Our toy robot's head turns by hand, 15° each way. We need the collar that closes the gap between head and shoulders and keeps a rubber ring squeezed against the neck, for a drag of about 20 mN m.

Heights are from the floor, other sizes from the neck's axis.

- Neck: 25 mm across from z 313.25 upward. The collar slides on from below.
- Ring: 25 mm bore, 1.5 mm cord, fitted with damping grease, lying between z 313 and 315.
- Torso: a saddle, flat at z 313 out to 13.5 mm each side, then rising to 315.8 at 21 mm and 316.6 at 27 mm, where upright walls begin. It ends about 26 mm ahead of the axis and 22 mm behind.
- Head: its underside is at z 324.2 and must turn freely.

Indoor use, 60,000 a year.

The collar has to fill a saddle, clear a turning head and squeeze a ring, so I make it a hollow cap with a tube inside. It is moulded in ABS and drawn straight up, with outer walls of 1.6 mm.

The tube's lower end has a pocket 27.5 mm across. Round a 25 mm neck that leaves 1.25 mm for the 1.5 mm cord, so the ring is squeezed by 0.25 mm all round. Above it the bore narrows from 25.7 to 25.4 mm: the neck passes, and the ring can't climb out.

The underside follows the saddle, and the sides stop at 26.8 mm, 0.2 mm short of the torso's upright walls, so the collar can't turn with the head. Its top is at z 323.8. The head, only 0.4 mm higher, keeps it down, and no screw or snap is needed. The upper edge slopes in at about 45° to meet the narrower chin.

The model, in build123d:

```python
"""Collar. A cap in the torso's saddle; its tube squeezes the neck's friction ring."""

import math
from build123d import *

DRAFT = 1.0
NECK_D = 25
DECK_Z = 313
COLLAR_X = 26.8
COLLAR_Z = 323.8
SADDLE = [(0, DECK_Z), (13.5, DECK_Z), (21, 315.8), (COLLAR_X + 0.2, 316.6), (COLLAR_X + 0.2, 330)]
COLLAR = [(0, -25.5), (11, -25.5, 8), (COLLAR_X, -12, 10), (COLLAR_X, 11, 10), (12, 21.5, 8), (0, 21.5)]


def spot(axis, u, v, w):
    """The point at w along an axis; u and v are the two other coordinates, in the order x, y, z."""
    return Vector({"X": (w, u, v), "Y": (u, w, v), "Z": (u, v, w)}[axis])


def lean(length, degrees=DRAFT):
    return abs(length) * math.tan(math.radians(degrees))


def both(half):
    """A symmetric outline from its right half."""
    return [*half, *((-p[0], *p[1:]) for p in reversed(half) if p[0])]


def grown(outline, by):
    """An outline of corners (u, v) or (u, v, radius), moved outward."""
    points = [Vector(*p[:2]) for p in outline]
    hand = math.copysign(1, sum(a.cross(b).Z for a, b in zip(points, points[1:] + points[:1])))
    moved = []
    for k, p in enumerate(points):
        a, b = (p - points[k - 1]).normalized(), (points[(k + 1) % len(points)] - p).normalized()
        corner = p + (a + b).cross(Vector(0, 0, hand)) * (by / (1 + a.dot(b)))
        radius = outline[k][2] if len(outline[k]) > 2 else 0
        moved.append((corner.X, corner.Y, radius and max(radius + by * math.copysign(1, a.cross(b).Z * hand), 0.2)))
    return moved


def contour(points, radii):
    """A closed wire through points, its corners rounded."""
    edges, ends = [], []
    for k, (p, r) in enumerate(zip(points, radii)):
        a, b = (points[k - 1] - p).normalized(), (points[(k + 1) % len(points)] - p).normalized()
        half = math.radians(a.get_angle(b)) / 2
        ends.append((p + a * (r / math.tan(half)), p + b * (r / math.tan(half))))
        edges.append([Edge.make_three_point_arc(ends[k][0], p + (a + b).normalized() * (r / math.sin(half) - r), ends[k][1])] if r else [])
    return Wire([e for k in range(len(points)) for e in (*edges[k], Edge.make_line(ends[k][1], ends[(k + 1) % len(points)][0]))])


def tiers(axis, outline, levels):
    """An outline carried along an axis through levels (place, growth)."""
    rings = [(w, grown(outline, by)) for w, by in levels]
    return Solid.make_loft([contour([spot(axis, u, v, w) for u, v, _ in ring], [p[2] for p in ring]) for w, ring in rings], ruled=True)


def prism(axis, outline, start, end, draft=DRAFT):
    """A drafted extrusion: true to the outline at start, narrower at end."""
    return tiers(axis, outline, [(start, 0), (end, -math.copysign(lean(end - start, abs(draft)), draft))])


def turned(axis, at, profile):
    """A revolved profile of (diameter, place) or (diameter, place, corner radius), closed along the axis unless it closes itself."""
    closed = profile[:-1] if profile[0] == profile[-1] else [(0, profile[0][1]), *profile, (0, profile[-1][1])]
    section = Face(contour([spot(axis, at[0] + p[0] / 2, at[1], p[1]) for p in closed], [p[2] if len(p) > 2 else 0 for p in closed]))
    return Solid.revolve(section, 360, Axis(spot(axis, *at, 0), spot(axis, 0, 0, 1)))


def post(axis, at, d, start, end, draft=DRAFT):
    """A drafted pin or hole: d across at start, narrower at end."""
    return turned(axis, at, [(d, start), (d - 2 * math.copysign(lean(end - start, abs(draft)), draft), end)])


def cut(*shapes):
    add(shapes, mode=Mode.SUBTRACT)


def moulding(outside, core, slide=None):
    """A moulded piece: its outside, less the steel of the mould's core and slide. These stay with it for the toolmaker."""
    outside, core = (getattr(shape, "part", shape) for shape in (outside, core))
    with BuildPart() as piece:
        add(outside)
        cut(core)
        if slide:
            cut(slide)
    piece.part.steel = outside, core, slide
    return piece.part


with BuildPart() as outside:
    add(tiers("Z", both(COLLAR), [(DECK_Z - 1, 0), (319.5, -0.3), (COLLAR_Z, -4.5)]))
with BuildPart() as core:
    add(tiers("Z", grown(both(COLLAR), -1.6), [(DECK_Z - 1, 0), (318.8, -0.3), (COLLAR_Z - 1.6, -3.7)]))
    cut(post("Z", (0, 0), NECK_D + 4.8, DECK_Z - 2, COLLAR_Z + 1, -DRAFT))
    add(turned("Z", (0, 0), [(NECK_D + 2.5, DECK_Z - 1), (NECK_D + 2.5, DECK_Z + 2), (NECK_D + 0.7, DECK_Z + 2), (NECK_D + 0.4, COLLAR_Z + 1)]))
    add(prism("Y", both([(0, 280), (60, 280), (60, SADDLE[3][1]), *SADDLE[3::-1]]), -60, 60, 0))

result = moulding(outside, core)
```
